This housing carries the vertical blade spindle of a mower in its 4 mm deck, which has an 80.5 mm hole with six M8 clearance holes on a 104 mm circle; the screws, 16 mm long, come from above. Two sealed bearings, 30 × 62 × 16 mm, hold the spindle: the upper one's top face lies 20 mm above the deck's underside, where a belt pulley sits on its inner ring, and the lower one's bottom face 39 mm below it, with a 90 mm spindle flange turning 1 mm further down. The spindle runs at 2650 rpm in wet grass, and a lost blade would pull sideways with 7.7 kN, 59 mm below the deck's underside; 200 housings are needed a year.

Both bearings must share one axis, and the deck sheet is too thin to give it. A single turned sleeve of C45 holds both seats. Hollow bar saves boring out the middle.

The bearing faces fix its length at 59 mm. The body is 80 mm across, which centres it in the deck's hole and leaves 9 mm of wall round the bearings. A 56 mm bore between the seats forms the shoulders. The seats are 0.03 mm over the bearing's diameter, for bonding, and the lower one is 0.2 mm deeper, so the two bearings aren't forced against each other.

The flange, 124 mm across, lies under the deck. Its 12 mm thickness takes all the thread that the screws offer. A lost blade makes 7.7 kN × 59 mm = 454 N m, or about 2.9 kN on the most loaded screw, which an M8 of class 8.8 can bear.

CAD program (FreeCAD, mm):

```python
"""Spindle housing, upright; z = 0 is its lower end, 39 mm below the deck's underside. DECK_Z and HOUSING_Z are heights above the ground."""

import math
import FreeCAD as App
import Part
from FreeCAD import Vector

BEARING_BOND = 0.03
BEARING_FLOAT = 0.2
DECK_T = 4
DECK_Z = 156
SPINDLE_BEARING = (30, 62, 16)  # 6206
HOUSING_D, HOUSING_Z, HOUSING_L, HOUSING_BORE, HOUSING_FLANGE, HOUSING_FLANGE_T, HOUSING_PCD, HOUSING_BOLTS = 80, 113, 59, 56, 124, 12, 104, 6


def ring(diameter, count, start=0):
    return [(diameter / 2 * math.cos(a), diameter / 2 * math.sin(a)) for a in (math.radians(start + k * 360 / count) for k in range(count))]


def holes(part, d, *places, depth=60):
    """Round holes through the part."""
    return part.cut([Part.makeCylinder(d / 2, 2 * depth, Vector(x, y, -depth)) for x, y in places])


def turned(profile):
    """A solid of revolution about z from (radius, z) points."""
    points = [Vector(x, 0, z) for x, z in profile]
    face = Part.Face(Part.makePolygon(points + points[:1]))
    return face.revolve(Vector(0, 0, 0), Vector(0, 0, 1), 360)


DECK_UNDER = DECK_Z - DECK_T
HOUSING_SEAT = DECK_UNDER - HOUSING_Z  # the flange's face
HOUSING_RING_D, HOUSING_LOW_SEAT = SPINDLE_BEARING[1] + BEARING_BOND, SPINDLE_BEARING[2] + BEARING_FLOAT  # G7; the spindle hangs on the upper bearing

outer, width, r, flange = HOUSING_RING_D, SPINDLE_BEARING[2], HOUSING_D / 2, HOUSING_FLANGE / 2
p = turned([(HOUSING_BORE / 2, HOUSING_LOW_SEAT), (outer / 2, HOUSING_LOW_SEAT), (outer / 2, 1), (outer / 2 + 1, 0), (r - 1, 0), (r, 1), (r, HOUSING_SEAT - HOUSING_FLANGE_T), (flange, HOUSING_SEAT - HOUSING_FLANGE_T), (flange, HOUSING_SEAT), (r, HOUSING_SEAT),
            (r, HOUSING_L - 1), (r - 1, HOUSING_L), (outer / 2 + 1, HOUSING_L), (outer / 2, HOUSING_L - 1), (outer / 2, HOUSING_L - width), (HOUSING_BORE / 2, HOUSING_L - width)])
p = holes(p, 8, *ring(HOUSING_PCD, HOUSING_BOLTS))

result = p
Part.show(result)
```
